- Two of these cross a walking toy from side to side. One carries both legs, the other both levelling links behind them. One design should serve both places: 400,000 a year.
- Datum: the toy's middle; everything is the same left and right.
- A plastic gearbox, split on the middle plane, holds the pin out to 9.25 mm at the hips and 11.5 mm at the links. Its bosses are 5.8 mm outside.
- Each leg turns on the pin from 9.4 to 14.8 mm and again from 22 mm outward; its bore may end at 27.2 mm.
- Each link turns on it from 11.7 to 25.7 mm, in a sleeve that is 5.4 mm outside at its thinnest.
- Legs and links are slid on from outside, by hand.
- Motion: 5 degrees each way, 93 times a minute.
- Load: 50 N straight through one leg, 24.2 mm from the middle, and falls from a table.
- The pin must not wander endways.

With all 50 N on one leg, the pin bends most at the gearbox's face: 50 × (24.2 - 9.25) = 748 N mm. On 3 mm diameter that is 282 MPa. A 4 mm pin would leave only about 0.6 mm of wall in the link's sleeve, so I keep 3 mm and get the strength from the steel. 23MnB4, hardened to 34 HRC, leaves a margin for falls.

A collar in the middle, 4.4 mm across and 1.4 mm wide, is shut in between the gearbox's halves. It holds the pin endways with nothing pressed on, and both ends stay free for legs and links.

The length is 54 mm, which fills the leg's outer bearing and passes the link by 1.3 mm. Each end tapers over 0.8 mm to 2 mm across, so that an eye finds it easily. One blow points the wire and upsets the collar. Blackening follows the hardening.

The part in CadQuery (millimetres):

```python
"""Hip pin. The link pin is the same."""

import cadquery as cq

LEG_PIN_D = 3

HIP_PIN_L = 54
PIN_COLLAR_D = 4.4
PIN_COLLAR_T = 1.4


def hip_pin_profile():
    """The collar in its middle is shut in between the gearbox's halves; nothing is pressed on it."""
    r, collar = LEG_PIN_D / 2, PIN_COLLAR_T / 2
    half = [(PIN_COLLAR_D / 2, collar), (r, collar), (r, HIP_PIN_L / 2 - 0.8), (r - 0.5, HIP_PIN_L / 2)]
    return [*[(radius, -z) for radius, z in reversed(half)], *half]


result = (
    cq.Workplane("XZ")
    .polyline([(0, -HIP_PIN_L / 2), *hip_pin_profile(), (0, HIP_PIN_L / 2)])
    .close()
    .revolve(360, (0, 0, 0), (0, 1, 0))
)
```
